Inside a robot's joint drive, a wall must part the greased gear from the dry motor and carry the motor shaft's front bearing.

Datum is the gear ring's rear face, z toward the motor. The gear ring is 100 mm across, with an 84 mm centring bore 2 mm deep. The motor housing's face is at z = 4, also 100 mm across, with a 76 mm bore. Twelve M4 screws on a 92 mm circle, the first at 15°, clamp all three. Sensor wires pass on the same circle at 270°.

On the 25 mm shaft sit a 25 x 33 x 4 lip seal from z = 0.5, a wave washer from z = 5 to 6.5, and a 25 x 37 x 7 bearing from there to 13.5. The bearing must slide in its seat under about 125 N from the washer. From z = 10.5 the windings leave a 55 mm bore; the rotor starts at z = 16.5.

The shaft turns at 2,500 rpm. Heat should get out to the rim. 3,000 a year.

Gear ring, housing, seal and bearing must share one axis, so this is a turned part. Aluminium 6061-T6 leads the heat out to its 100 mm rim.

The disc is 4 mm thick between its two neighbours. A spigot on each side, 83.97 and 75.97 mm across and 1.5 mm long, centres gear and motor with 0.03 mm of play.

The seats step up from the gear side. First comes a 2 mm lip with a 27 mm hole, which stops the seal and clears the shaft by 1 mm. The 33 mm seal bore follows, then the 37 mm bearing bore. That one is 8.5 mm long, so it holds washer and bearing, and it is bored to H7 to let the bearing slide.

The bearing's seat is a collar 42 mm across with a 2.5 mm wall. It reaches inside the windings with 6.5 mm to spare and ends 3 mm before the rotor. A thirteenth 4.5 mm hole at 270° passes the sensor wires.

CAD program (FreeCAD, mm):

```python
"""Bearing shield 32. The gear ring's rear face, the brief's z = 0, lies at z = 53 here."""

import math

import FreeCAD as App
import Part
from FreeCAD import Vector


def polar(r, degrees):
    return (r * math.cos(math.radians(degrees)), r * math.sin(math.radians(degrees)))


CLEAR = {2.5: 2.9, 3: 3.4, 4: 4.5, 5: 5.5, 6: 6.6, 8: 9, 10: 11}
PLAY = 0.03  # a spigot is this much under its bore
LEAD = 0.5  # lead-in chamfers
SPIGOT = 1.5
WAVE_ROOM = 1.5
SENSOR_LEADS = 270

flange = 5
ball = (25, 37, 7)
seal = (25, 33, 4)
bearing_w = 18
cup_d = 81
spline_d = 100
spline_w = 14
flexure = 8
sensor_back = 7
stator_d = 76
gear_count, gear_circle, gear_m, gear_start = 12, 92, 4, 15

sensor_front = bearing_w + 1
ledge = sensor_front + flange
spline_front = ledge + flexure + sensor_back
spline_back = spline_front + spline_w
motor_front = spline_back + flange - 1
seal_front = spline_back + 0.5
front_bearing = seal_front + seal[2] + 0.5 + WAVE_ROOM
sensor_bore = cup_d + 3
wire_way = polar(gear_circle / 2, SENSOR_LEADS)


def broken(points):
    """A half section with the corners chamfered that carry a third number."""
    out = []
    for before, p, after in zip(points[-1:] + points[:-1], points, points[1:] + points[:1]):
        for q in (before, after) if len(p) == 3 else ():
            share = p[2] / math.dist(p[:2], q[:2])
            out.append((p[0] + (q[0] - p[0]) * share, p[1] + (q[1] - p[1]) * share))
        out += [p] * (len(p) == 2)
    return out


def shield_section():
    """The end shield between gear and motor, with the seal and the front bearing, which slides in its seat on a wave washer."""
    z, end, seat = spline_back, front_bearing + ball[2], ball[1] / 2
    front, rear = (sensor_bore - PLAY) / 2, (stator_d - PLAY) / 2
    return broken([
        (ball[0] / 2 + 1, z - SPIGOT),
        (front, z - SPIGOT, LEAD),
        (front, z),
        (spline_d / 2, z, 0.3),
        (spline_d / 2, motor_front, 0.3),
        (rear, motor_front),
        (rear, motor_front + SPIGOT, LEAD),
        (seat + 2.5, motor_front + SPIGOT),
        (seat + 2.5, end, LEAD),
        (seat, end, LEAD),
        (seat, front_bearing - WAVE_ROOM),
        (seal[1] / 2, front_bearing - WAVE_ROOM, 0.3),
        (seal[1] / 2, seal_front),
        (ball[0] / 2 + 1, seal_front),
    ])


def shield_holes():
    spots = [polar(gear_circle / 2, gear_start + 360 * k / gear_count) for k in range(gear_count)]
    return [Part.makeCylinder(CLEAR[gear_m] / 2, flange, Vector(x, y, spline_back))
            for x, y in [*spots, wire_way]]


section = [Vector(r, 0, z) for r, z in shield_section()]
holes = shield_holes()

profile = Part.Face(Part.makePolygon(section + section[:1]))
part = profile.revolve(Vector(0, 0, 0), Vector(0, 0, 1), 360)

result = part.cut(holes)
Part.show(result)
```
